A robot's teach pendant stows in a pocket behind an opening in the vehicle's rear panel. This part is the pocket. It closes off the cabinet behind the opening.

Datum: vehicle centre on the floor, x left, y rearward.

- Opening 358 x 272 mm, centred at x = 0, z = 460. The panel's inner face is bowed and lies at y = 384 in the middle.
- The pendant is 295 x 225 x 45 mm with a 19 mm handle behind, and weighs 1.3 kg. Its front face hangs at y = 369.
- Its hook needs four M4 threads at x = ±30, z = 380 and 505.
- Cables in the cabinet reach y = 293.
- The pendant's lead leaves downward at x = -125, y = 357 through a 14 mm bush, to a reel hung below on M3 screws at x = -25 and -75, y = 363.
- 100 a year.

Depth is tight: the handle reaches y = 305 and the cables 293. A back wall of 1.5 mm sheet at 297 leaves 4 mm to the cables and 6.5 mm to the handle.

The pan is laser-cut from DC01 and folded to a five-sided box. Inside it measures 361 x 275 mm, 1.5 mm more than the opening on every side, so the panel's edge hides the walls. The walls are cut to the panel's bow and welded to it, which closes that joint without a gasket. DC01 folds and welds well at this thickness.

Walls that end level with the bends miss each other by 2.1 mm at the box's four corners, and coolant and dust pass into the cabinet. Past the bends, each of the four walls therefore runs 1.4 mm further at both ends. That leaves 0.14 mm between their edges, and the corners are welded shut down to the back wall. Over the last 3 mm, between the bends, the gap still opens to 2.1 mm, and the weld must fill it.

Sheet this thin cannot hold an M4 thread, so four 5.4 mm holes take clinch nuts for the hook. The nuts stand 2 mm behind the wall, which leaves 2 mm to the cables, so the hook's screws may pass them by 1 mm at most. The M4 x 8 screws drawn for the 2 mm thick hook pass them by 2.5 mm, which is 0.5 mm into the cables' room. They must be changed to M4 x 6, which pass the nuts by 0.5 mm. The floor has a 14 mm hole for the lead's bush and two 3.5 mm holes for the reel. A 10 mm drain hole lies nearby. It opens into the cabinet, so it needs a hose where much coolant drips off the pendant.

The part in FreeCAD (millimetres):

```python
"""Pendant pan."""

import FreeCAD as App
import Part
from FreeCAD import Vector
from math import cos, radians, sin, sqrt, tan

CLINCH = {3: (4.2, 6.3, 1.5), 4: (5.4, 7.9, 2), 5: (6.4, 8.7, 2)}  # shank, body, height
DECK_Z = 700
SKIN = 1.5
HALF_WIDTH, CORNER_Y, CORNER, BOW_ANGLE, BOW_R = 290, 317, 60, 4.5, 2730
END_Y = CORNER_Y + CORNER
RECESS = (358, 272)
RECESS_Z = 460
PAN_Y = 297
WELD_GAP = 0.1  # left between neighbouring walls at a corner
HOOK_SCREWS = [(x, z) for x in (-30, 30) for z in (380, 505)]


def block(x, y, z):
    """A box between (from, to) on each axis."""
    return Part.makeBox(x[1] - x[0], y[1] - y[0], z[1] - z[0], Vector(x[0], y[0], z[0]))


def about(size, middle=0):
    return middle - size / 2, middle + size / 2


def bent(half, length, back, r):
    """The back of a folded sheet with the bends at its two sides, centred along z."""
    x, y = half - r, back + r

    def bend(side, radius):
        return Part.Arc(
            Vector(side * (x + radius), y, 0),
            Vector(side * (x + radius * sin(radians(45))), y - radius * cos(radians(45)), 0),
            Vector(side * x, y - radius, 0),
        ).toShape()

    def line(start, end):
        return Part.LineSegment(Vector(*start, 0), Vector(*end, 0)).toShape()

    edges = [
        bend(-1, r),
        line((-x, back), (x, back)),
        bend(1, r),
        line((half, y), (half - SKIN, y)),
        bend(1, r - SKIN),
        line((x, back + SKIN), (-x, back + SKIN)),
        bend(-1, r - SKIN),
        line((SKIN - half, y), (-half, y)),
    ]
    face = Part.Face(Part.Wire(edges))
    return face.extrude(Vector(0, 0, length)).translated(Vector(0, 0, -length / 2))


def panel_box(x, heights, back):
    """A sheet folded to a box behind an end panel that stands at the rear."""
    (low, high), r = heights, 2 * SKIN
    middle = Vector(0, 0, (low + high) / 2)
    upright = bent(x, high - low - 2 * r, back, r).translated(middle)
    level = bent((high - low) / 2, 2 * (x - r), back, r)
    level = level.rotated(Vector(0, 0, 0), Vector(0, 1, 0), 90).translated(middle)

    # the flanges end on the panel's bow
    apex = END_Y + (HALF_WIDTH - CORNER) * tan(radians(BOW_ANGLE))
    bow_y = apex - BOW_R / cos(radians(BOW_ANGLE))
    radius = BOW_R - 2 * SKIN
    bow = Part.makeCylinder(radius, DECK_Z, Vector(0, bow_y, 0))
    edge = bow_y + sqrt(radius ** 2 - x ** 2)

    walls = []
    for wall in ((-x, SKIN - x), (x - SKIN, x)):  # past the bends the walls run on to the corners, which are welded shut
        walls.append(block(wall, (back + r, edge), (low + SKIN + WELD_GAP, high - SKIN - WELD_GAP)))
    for wall in ((low, low + SKIN), (high - SKIN, high)):
        flange = block(about(2 * (x - SKIN - WELD_GAP)), (back + r, END_Y + 10), wall)
        walls.append(flange.common(bow))
    return upright.multiFuse([level] + walls).removeSplitter()


def drilled(places, d, way):
    """Holes of diameter d through the sheet, from each place along way."""
    return [Part.makeCylinder(d / 2, SKIN + 2, Vector(*at) - way, way) for at in places]


PAN_FLOOR = RECESS_Z - RECESS[1] / 2 - 3
PAN_CABLE, PAN_DRAIN, *PAN_HOLES = [(x, y, PAN_FLOOR) for x, y in [(-125, 357), (-25, 338), (-25, 363), (-75, 363)]]

pan = panel_box(RECESS[0] / 2 + 3, about(RECESS[1] + 6, RECESS_Z), PAN_Y)
holes = drilled([(x, PAN_Y, z) for x, z in HOOK_SCREWS], CLINCH[4][0], Vector(0, 1, 0))
holes += drilled([PAN_CABLE], 14, Vector(0, 0, 1))
holes += drilled([PAN_DRAIN], 10, Vector(0, 0, 1))
holes += drilled(PAN_HOLES, 3.5, Vector(0, 0, 1))  # the cable reel's screws

result = pan.cut(holes)
Part.show(result)
```
